Outlets on a laboratory instrument are set in height by sliding them along an aluminium post and locking them by hand. This is the key that runs in the post's slot behind each slider. Heights are from the outlet's axis, depths from the post's face.

- Slot: 8 mm wide between lips 4.5 mm thick; behind them 20 mm wide to 7.5 mm deep, then narrowing at 45 degrees to a floor at 12.25 mm.
- The slider's plate lies in front of the post, from 25 mm below to 57 mm above the axis.
- Two M5 screws at ±20 mm hold plate and key together. They reach 10 mm past the plate.
- An M5 thumb screw at +41 mm runs through to the slot's floor, and must press the key against the lips with about 400 N.
- The key's ends meet the travel stops.
- It must slide freely when loosened, with no lubricant, many times a day.
- 120 a year.

The thumb screw pushes off the slot's floor, so the key needs a thread for it and shoulders that catch behind the lips. That makes it a T-section, milled from brass C360, which slides dry on aluminium and cuts clean threads.

- **Neck:** 7.6 mm wide, 0.2 mm clear on each side of the slot.
- **Head:** 14 mm wide and 4.75 mm thick. It bears 3 mm behind each lip, over 82 mm. On 492 mm², 400 N gives 0.8 MPa on average and about 2.8 MPa at the end near the thumb screw, which will not mark the lips.
- **Play:** the shoulders lie 4.85 mm behind the front face, against lips of 4.5 mm. The 0.35 mm left over lets the slider run when the screw is loose.
- **Threads:** three M5 holes go right through the 9.6 mm depth, almost two diameters.

At 82 mm the key is as long as the plate, which keeps the slider from rocking in the slot.

CAD program (build123d, mm):

```python
"""Gib: the key in the post's slot. y is the height from the outlet's axis; z points out of the slot, from the key's front face, which stands 0.35 in front of the post's face when locked."""

from collections import namedtuple
from build123d import *

RIGHT = (1, 0, 0)
BACK = (0, 1, 0)
UP = (0, 0, 1)
DOWN = (0, 0, -1)
ON_Z = (Align.CENTER, Align.CENTER, Align.MIN)
Thread = namedtuple("Thread", "d pitch drill clear")
M5 = Thread(5, 0.8, 4.2, 5.5)
SLOT_W = 8
SLOT_LIP = 4.5
PLATE_W = 32
PLATE_ABOVE = 57
PLATE_BELOW = 25
THUMB_Y = PLATE_ABOVE - PLATE_W / 2
GIB_NECK, GIB_HEAD, GIB_PLAY, GIB_T = SLOT_W - 0.4, 14, 0.35, 9.6
CLAMP_SCREWS = [(0, -20), (0, 20)]


def at(origin, z_dir=UP, x_dir=None):
    """A place whose z axis points along z_dir."""
    return Location(Plane(origin, x_dir or (BACK if abs(z_dir[0]) == 1 else RIGHT), z_dir))


def drilled(places, d, depth, way=DOWN):
    """Cuts round holes that start at the places and run along way."""
    with Locations(*[at(place, way) for place in places]):
        Cylinder(d / 2, depth, align=ON_Z, mode=Mode.SUBTRACT)


def level(points, z):
    return [(x, y, z) for x, y in points]


with BuildPart() as gib:
    with Locations((0, (PLATE_ABOVE - PLATE_BELOW) / 2, -GIB_T)):
        Box(GIB_HEAD, PLATE_ABOVE + PLATE_BELOW, GIB_T - SLOT_LIP - GIB_PLAY, align=ON_Z)
        Box(GIB_NECK, PLATE_ABOVE + PLATE_BELOW, GIB_T, align=ON_Z)
    drilled(level([*CLAMP_SCREWS, (0, THUMB_Y)], 0), M5.d, GIB_T)

result = gib.part
```
